Two opposed taper roller bearings hold a camshaft in an aluminium housing. The rear one sits in a flanged cartridge, and the gap under that flange sets the bearings' preload. This part fills the gap.

- Cartridge: spigot 109.97 mm, flange 137.9 mm across.
- Eight M6 screws on a 124 mm circle, the first 22.5° from the horizontal; each pulls about 7.5 kN.
- Nominal gap 0.5 mm, to be matched at assembly in steps of 0.05 mm.
- An O-ring on the spigot keeps the oil in, so this part need not seal.
- The camshaft pushes up to 12 kN outward on the cartridge, so the flange must stay evenly supported.
- One per unit, 300 units a year.

Even support under the flange matters most, so I use a full ring rather than separate washers at the screws. It is 138 mm outside and 110.5 mm inside, which leaves 0.27 mm all round the spigot and cannot hold the cartridge off centre.

The eight holes are 6.6 mm, clear of the M6 screws. Some 5,090 mm² of face remain, so the full clamping force of 60 kN presses it with only 12 MPa. Plain DC01 shim steel does not creep at that, and the gap stays as it was set. The preload does not: over the 244 mm between the bearings' backs the aluminium housing outgrows the steel camshaft by about 0.05 mm as it warms by 20 K. The pack is therefore chosen for 0.08 mm of preload cold, which leaves about 0.03 mm warm.

Laser cutting gives ring and holes in one pass, without a die, and the same outline serves every leaf thickness in the pack.

The model, in OpenSCAD:

```openscad
// Cartridge shim.

$fn = 96;

SHIM = 0.5;  // a pack that is chosen in steps of 0.05 to set a pair of bearings; drawn and cut as one leaf
CLEAR_6 = 6.6;
SPIGOT_D = 110;
LID_D = 138;
LID_SCREW_R = 62;
CARTRIDGE_SCREWS = 8;  // they hold the cam's thrust and the drive's torque
eps = 0.01;

module circle_of(r, n, start = 0) {
    for (k = [0 : n - 1])
        rotate(start + 360 * k / n)
            translate([r, 0, 0])
                children();
}

// Holes that go down from each place's z.
module drill(d, depth) {
    translate([0, 0, -depth - eps])
        cylinder(d = d, h = depth + 2 * eps);
}

module plain_ring(bore, outside, width) {
    difference() {
        cylinder(d = outside, h = width, $fn = 360);
        translate([0, 0, -eps])
            cylinder(d = bore, h = width + 2 * eps, $fn = 360);
    }
}

bore = SPIGOT_D;
outside = LID_D;

difference() {
    plain_ring(bore + 0.5, outside, SHIM);
    translate([0, 0, SHIM])
        circle_of(LID_SCREW_R, CARTRIDGE_SCREWS, 180 / CARTRIDGE_SCREWS)
            drill(CLEAR_6, SHIM);
}
```
